A robot's harness of seven Ø2.8 mm leads, a Ø2.2 mm earth wire and two Ø3 mm air tubes enters the elbow along its axis, turning almost square as it does so, and it must not rub on steel while the joint swings through 160°. It passes a steel trunnion with a Ø20 mm bore that ends 22.5 mm in from the arm's outer face, where it has a recess of Ø33.4 by 2 mm; a 3 mm retaining plate with a Ø30 mm hole is screwed over that face afterwards. The part stays with the trunnion, and 1,500 a year are needed.

The harness needs a smooth sleeve with a rounded entry. Acetal slides well without grease and turns cleanly, and at this volume turning needs no mould.

The bore is Ø18 mm. Leads, wire and tubes add up to 61 mm², or 24% of it, so they can shift as they twist. The wall is 1 mm, and the outside is 0.06 mm oversize to grip the trunnion.

At the entry the bore opens over a 5 mm radius into a Ø29 mm mouth. This mouth passes the plate's hole and stands 1 mm proud of it, so the bend lies on acetal alone. A Ø33 mm collar, 1.9 mm thick, sits in the 2 mm recess, where the plate traps it.

With 28 mm of length the far end stands 1.5 mm past the trunnion, and keeps the harness off its steel edge.

CAD program (build123d, mm):

```python
"""Elbow liner. Its bell mouth stands 1 proud of the retaining plate, and its other end 1.5 past the trunnion.

z = 0 is the mouth's face and z runs into the joint; the arm's outer face is at z = 4.
"""

from build123d import *

TIGHT = 0.03
LINER3 = (20, 18, 28, 33)
LINER_EDGE = 0.3
LINER_MOUTH = 0.4
BELL = (5, 29, 4.1)
LINER3_COLLAR_T = 1.9
UP = (Align.CENTER, Align.CENTER, Align.MIN)

outside, bore, length, collar = LINER3
radius, mouth, high = BELL
with BuildPart() as tube:
    Cylinder(outside / 2 + TIGHT, length, align=UP)
    chamfer(tube.faces().sort_by(Axis.Z)[-1].edges(), LINER_EDGE)
    Cylinder(mouth / 2, high, align=UP)
    with Locations((0, 0, high)):
        Cylinder(collar / 2, LINER3_COLLAR_T, align=UP)
    Hole(bore / 2)
    chamfer(tube.faces().sort_by(Axis.Z)[-1].inner_wires()[0].edges(), LINER_MOUTH)
    fillet(tube.faces().sort_by(Axis.Z)[0].inner_wires()[0].edges(), radius)

result = tube.part
```
